Our tracked rig's hydraulic tank needs something between return and suction. Inside, the tank is 274 front to back, 514 high and 570 long, in mild steel 3 mm thick, with two of the lengthwise edges bent to an 8 mm radius.

Its length lies across the machine and reaches from −281 to +289, measured from the machine's middle. Along it, oil comes back at +220, 137 above the floor. The pump draws at −225 through a strainer that stands on the floor. Up to 69 l/min passes. The returning oil should slow down and lose its air before it reaches the strainer, and the oil shouldn't surge when the machine pitches on a slope.

Its place is at −80, under a round cleaning opening 180 across, centred at −30. A hand must reach both sides, and the tank has to empty completely through one drain. 20 a year.

A single cross wall breaks the straight path from return to strainer, and it cuts the length over which oil can surge from 570 to 366 at most. That helps when the machine leans sideways. When it pitches, the oil runs front to back, alongside the wall, and the wall does nothing to stop it. That run is only 274, shorter than the 366 left lengthwise, and the strainer stands midway along it, where a tilt leaves the level as it was. Even so the oil still surges there, and this wall alone misses that need. The tank must get a second wall, as high as this one, along the middle of the 274. It comes in two plain pieces, welded to the floor and to either face of this wall; one ends 30 short of the far end, the other 30 short of the strainer. Over most of the length that halves the run to 135, which still takes a hand, and the oil drains and flows round the open ends. It is 3 mm S235, like the tank, cut by laser and left bare, since oil protects it and paint could flake into the pump.

It spans the full 274 and rises 380 from the floor. That leaves 134 open above it for air, overflow and a hand from the cleaning opening.

The lower corners are cut off by 70 × 70. The two openings, about 4,900 mm² together, let both sides drain and keep the pump fed when the level is below the top edge. At 69 l/min the oil then passes at 0.00115 / 0.0049 = 0.23 m/s, slow enough not to stir up air. The cuts also clear the bend along the tank's floor. The upper corners are rounded by 10.

CAD program (FreeCAD, mm):

```python
"""Tank baffle. The oil passes over it and through its cut corners. Drawn lying flat: x runs front to back and y is up in the tank; the origin is on the floor, midway between front and back."""

import FreeCAD as App
import Part
from FreeCAD import Vector

TANK_L = 280
TANK_T = 3
BAFFLE_H = 380
BAFFLE_CORNER = 70


def mirrored(*corners):
    """The corners, then their mirror images across the y axis."""
    return (*corners, *[(-x, y) for x, y in reversed(corners)])


x = TANK_L / 2 - TANK_T
points = [Vector(*c) for c in mirrored((x - BAFFLE_CORNER, 0), (x, BAFFLE_CORNER), (x, BAFFLE_H))]
outline = Part.makePolygon(points + points[:1])
plate = Part.Face(outline).extrude(Vector(0, 0, TANK_T))

# The two upper corners
corner_edges = [
    e for e in plate.Edges
    if e.BoundBox.ZLength > TANK_T / 2 and e.CenterOfMass.y > BAFFLE_H - 1
]
plate = plate.makeFillet(10, corner_edges)

result = plate
Part.show(result)
```
